A long accelerator card has a support plate up to 2 mm thick at its inner end, and this guide keeps that plate from swaying in a server where the air may be 55 °C. It has to hold itself on the upright edge of a 0.91 mm steel sheet, straight for at least 85 mm and free for 8 mm back from the edge, while the plate comes down from above in the same plane and ends 2 to 4 mm short of the sheet's edge. The side load is about 6 N, and 10,000 are needed a year.

Both neighbours are straight edges in one plane, so the guide can have the same section from end to end, but for a bevel at the top: an H with a pair of jaws each way. That lets me extrude it and saw it to 85 mm, with no mould. PC-ABS V0 is springy enough and flame retardant.

The jaws for the sheet are 8 mm long and narrow from 1.0 mm at the root to 0.4 mm near the tip. The 0.91 mm sheet spreads each jaw by 0.25 mm, which strains its root by about 1% and grips without a screw. Some of that grip will relax with time and warmth. The tips flare so that the guide starts easily.

The other jaws leave a 2.2 mm slot for the 2 mm plate. They reach 5 mm ahead of the sheet's edge, and the slot's bottom is 1.5 mm ahead, so the plate enters by 1 to 3 mm without touching it.

A slot sawn square at its upper end has at most 0.1 mm to spare on each side of a 2 mm plate, so a plate coming down catches on the jaws and may push the guide down the sheet. Both jaws therefore have a bevel inside their upper end, 1 mm wide and 3 mm deep, cut after sawing. It opens the slot to 4.2 mm at the top, which takes in a 2 mm plate up to 1.1 mm off centre, and leaves 0.5 mm of each 1.5 mm jaw. The guide now has a right way up: it is fitted with the bevelled end on top.

The model, in CadQuery:

```python
"""Card guide. An H profile: one pair of jaws clips over the steel sheet's edge, the other takes a long card's support plate."""

import cadquery as cq

CARD_GUIDE_L = 85
LEAD_IN = [(-1.1, CARD_GUIDE_L - 3), (1.1, CARD_GUIDE_L - 3), (2.1, CARD_GUIDE_L), (-2.1, CARD_GUIDE_L)]  # y and z
CARD_GUIDE = [(x, s * y) for s in (1, -1) for x, y in [(0, 0.5), (7.2, 0.2), (8, 0.6), (8, 1.6), (0, 1.9), (-1, 2.6), (-5, 2.6), (-5, 1.1), (-1.5, 1.1)][::s]]

guide = cq.Workplane("XY").polyline(CARD_GUIDE).close().extrude(CARD_GUIDE_L)
# bevels inside the upper end of the plate's jaws, cut after sawing
guide = guide.cut(cq.Workplane("YZ", origin=(-5, 0, 0)).polyline(LEAD_IN).close().extrude(3.5))

result = guide
```
